At the tail of a quadcopter a satellite receiver needs a holder, and the battery plug's live solder cups need a guard. One part does both. Datum: craft centre at mid-height of the body's bay; y toward the tail, z up, mm.

- Two round spacers, 5 across, stand between the body plates at (±12.5, 152.5), from z -10 to 10.
- The lower plate ends at y 157. The upper one runs on to y 170.
- The plug's body hangs at y 157 to 167, x within ±10.8, down to z 1. Its cups reach z -6. Screw ends at (±16, 162) reach down to z 7.5.
- The receiver's tray is 29 wide and turns on two 2 mm tapping screws at y 183.5, z -7, so that it can be set level.
- The tail takes knocks when the craft tips over.
- 2,000 a year.

The part sticks out at the tail, so it should bend and spring back. It is moulded in TPU, which also insulates the plug's cups.

Two sleeves with 5.2 mm bores slip over the spacers and fill the bay's height, so the body plates trap the bracket without screws of its own.

From the sleeves two walls, 2 mm thick and 29 mm apart inside, run back to y 187.5 and take the tray between them. Their 2.2 mm holes pass the tray's screws, which clamp it at the chosen tilt. Behind the sleeves the walls are cut down to z 5.5, which leaves 2 mm under the plug's screw ends.

A 2 mm floor joins the walls from y 159.5 to 175. It lies 4.5 mm below the cups and starts behind the lower plate, so it can drop past it. The walls have 0.6 degrees of draft, and two slides form the pivot holes.

The model, in CadQuery:

```python
"""Tail bracket. Slips over the tail spacers, guards the battery plug's cups and carries the satellite receiver's tray."""

import cadquery as cq

TUBE = 20
HALF = TUBE / 2
M2_CLEAR = 2.2
SPACER_HOLE = 5.2
DRAFT = 0.6
TAIL_SPACER = (12.5, 152.5)
RING = 8.5
BRACKET_SIDE = [(147, -HALF), (159.5, -HALF), (159.5, -12.5), (187.5, -12.5), (187.5, -3), (178, -2), (174.5, 1), (173, 5.5), (157.5, 5.5), (157.5, HALF), (147, HALF)]
BRACKET_IN, BRACKET_WALL, BRACKET_FLOOR_TO = 14.5, 2, 175
TRAY_PIVOT = (183.5, -7)


def both(*points):
    """Each point on the left and on the right."""
    return [(side * x, y) for x, y in points for side in (1, -1)]


low, end, back = BRACKET_SIDE[2][1], BRACKET_SIDE[3][0], BRACKET_SIDE[1][0]
walls = (
    cq.Workplane("XY", origin=(0, 0, low))
    .pushPoints(both((BRACKET_IN + BRACKET_WALL / 2, (TAIL_SPACER[1] + end) / 2)))
    .rect(BRACKET_WALL, end - TAIL_SPACER[1])
    .extrude(HALF - low, taper=DRAFT)
)
rings = (
    cq.Workplane("XY", origin=(0, 0, low))
    .pushPoints(both(TAIL_SPACER))
    .circle(RING / 2 + 0.1)
    .extrude(HALF - low, taper=DRAFT)
)
floor = cq.Workplane("XY", origin=(0, (back + BRACKET_FLOOR_TO) / 2, low)).box(
    2 * BRACKET_IN + BRACKET_WALL, BRACKET_FLOOR_TO - back, BRACKET_WALL, centered=(True, True, False)
)
side = cq.Workplane("YZ").polyline(BRACKET_SIDE).close().extrude(TUBE, both=True)
spacer_holes = cq.Workplane("XY").pushPoints(both(TAIL_SPACER)).circle(SPACER_HOLE / 2).extrude(TUBE, both=True)
pivot_hole = cq.Workplane("YZ").moveTo(*TRAY_PIVOT).circle(M2_CLEAR / 2).extrude(TUBE, both=True)

result = walls.union(rings).union(floor).intersect(side).cut(spacer_holes).cut(pivot_hole)
```
